A steam wand hangs on a polished 12 mm steel ball, and this part must seal against it and hold the wand where the user leaves it. It slides in a brass bore of 12 mm diameter. With the ball's centre as zero, a spring of 10 mm outside diameter pushes from behind with 53 N, and its end stands at 12.5 mm. The tube's mouth is at 3 mm. The ball has a 4 mm steam hole and swings up to 22 degrees off the bore's axis. An O-ring, 9.5 x 1.5 mm, is available to seal the bore. Steam comes at 140 °C and 2.6 bar, and lubricant is not allowed. 4,000 are needed a year.

With no lubricant and steam at 140 °C, I choose PTFE, turned from rod.

A 45 degree cone faces the ball and touches it on a circle of 8.5 mm. The steam hole's edge lies 19.5 degrees off the ball's axis, so at 22 degrees of swing it comes to 41.5 degrees. It never crosses the sealing line.

PTFE grows a lot when hot: about 0.18 mm on this diameter for 120 K. I make it 11.7 mm, so it still slides in the 12 mm bore.

An O-ring groove, 2 mm wide with a 9.5 mm root, closes that gap with 17% of squeeze. As the bore is wider than the contact circle, steam behind the seat adds to the spring's push.

The part is 9 mm long, with a flat back for the spring and a 4 mm hole for the steam.

The part in FreeCAD (millimetres):

```python
"""Ball seat. z = 0 is the ball's centre; the tube and the spring lie toward -z."""

import FreeCAD as App
import Part
from FreeCAD import Vector

WATERWAY = 4
RING_GROOVE = 2
BALL_D = 12
BALL_SEAT_Z, SEAT_TOP, SEAT_R, SEAT_RING, SEAT_ROOT = -12.5, -3.5, 5.85, -9, 9.5  # the PTFE has room to grow when hot

touch = BALL_D / 2 * 2 ** 0.5
cone_z = WATERWAY / 2 - touch
seat = Part.makeCylinder(SEAT_R, SEAT_TOP - BALL_SEAT_Z, Vector(0, 0, BALL_SEAT_Z))
bore = Part.makeCylinder(WATERWAY / 2, cone_z - BALL_SEAT_Z, Vector(0, 0, BALL_SEAT_Z))
cone = Part.makeCone(WATERWAY / 2, touch + SEAT_TOP, SEAT_TOP - cone_z, Vector(0, 0, cone_z))

groove_base = Vector(0, 0, SEAT_RING - RING_GROOVE / 2)
groove = Part.makeCylinder(SEAT_ROOT / 2 + 2, RING_GROOVE, groove_base).cut(
    Part.makeCylinder(SEAT_ROOT / 2, RING_GROOVE, groove_base)
)

result = seat.cut(bore).cut(cone).cut(groove)
Part.show(result)
```
